Two links drive a prosthetic ankle. Each ends in a fork on the foot bracket, and this pin is the pivot. z = 0 is the link's mid-plane.
- Link: 10 mm wide, with a needle bearing without inner ring, for a 10 mm shaft. It swings 45° each way. On each side of it a 0.5 mm shim ring sits on the pin, against the cheek.
- Fork: aluminium cheeks from 5.55 to 11.5 mm either side, with 10 mm holes. Outside, each hole has a 19.2 mm recess, 2.1 mm deep at -z and 2.25 mm at +z.
- The pin goes in from -z. An 18.8 mm cap, 2 mm thick, closes +z and must not squeeze the fork.
- Fixed frames pass at z ±12.
- Load: 5.2 kN at the ends of travel, reversing.
- Eight a year.

The needles run on the pin itself, so it needs a hard race. It is turned from 16MnCr5, and only the race is case hardened; the threaded end stays tough. Each cheek takes 2.6 kN. With the link's load spread over 10 mm, the middle of the pin bends to about 130 MPa.

One diameter can't serve both fits. Under the head the shank is ground to 10.03 mm and presses into the first cheek, which keeps the pin from turning. From there on it is 9.995 mm, for the needles and to slide through the second cheek.

The head, 18.8 mm across and 2 mm high, is the stop for pressing, and lies 0.1 mm below the bracket's side, clear of the frame. The other end stops at z 9.45, 0.2 mm proud of its recess's floor. The cap, held by an M3 screw in the pin's end, seats on the pin and leaves the fork free.

The model, in CadQuery:

```python
"""Link pin. Pressed into the cheek at -z up to its head; the needles run on it."""

import math
import cadquery as cq

PITCH = {2.5: 0.45, 3: 0.5, 4: 0.7, 5: 0.8, 6: 1.0, 8: 1.25}
DRAWN_CUPS = {"HN0808": (8, 12, 8, 19), "HN1010": (10, 14, 10, 23)}
SHIM = 0.5
LEAD_IN = 0.3
PRESS = 0.03
NEEDLE_PLAY = 0.005
LINK_PIN_D, _, LINK_THICK, _ = DRAWN_CUPS["HN1010"]
FORK = LINK_THICK / 2 + SHIM + 0.05
LINK_CAP_D, LINK_CAP_HIGH = 18.8, 2  # a link pin's head, and the cap on its other end
LINK_HEAD_SINK, LINK_CAP_SINK, LINK_CAP_ROOM = 2.1, 2.25, 0.2  # their recesses in the foot bracket, and the room under the cap
BRACKET_HALF = 11.5


def thread(size, depth):
    """The tool for a blind thread, from z = 0 down, with its core hole and the drill's tip."""
    r, core = size / 2, (size - PITCH[size]) / 2
    drilled = depth + 3.5 * PITCH[size]  # the depth to which the drill's full diameter goes
    tip = drilled + core * math.tan(math.radians(20))
    return (
        cq.Workplane("XZ")
        .polyline([(0, 0), (r, 0), (r, -depth), (core, -depth), (core, -drilled), (0, -tip)])
        .close()
        .revolve(360, (0, 0, 0), (0, 1, 0))
    )


LINK_CAP_AT, LINK_PIN_THREAD = BRACKET_HALF - LINK_CAP_SINK + LINK_CAP_ROOM, thread(3, 4.8)  # the cap seats on the pin, so that it doesn't pinch the fork
LINK_HEAD_AT = LINK_HEAD_SINK - BRACKET_HALF

link_pin = (
    cq.Workplane("XY", origin=(0, 0, LINK_HEAD_AT - LINK_CAP_HIGH))
    .circle(LINK_CAP_D / 2)
    .extrude(LINK_CAP_HIGH)
    .faces(">Z")
    .workplane()
    .circle((LINK_PIN_D + PRESS) / 2)
    .extrude(-FORK - LINK_HEAD_AT)
    .faces(">Z")
    .workplane()
    .circle((LINK_PIN_D - NEEDLE_PLAY) / 2)
    .extrude(LINK_CAP_AT + FORK)
    .faces("<Z or >Z")
    .edges()
    .chamfer(LEAD_IN)
    .cut(LINK_PIN_THREAD.translate((0, 0, LINK_CAP_AT)))
)

result = link_pin
```
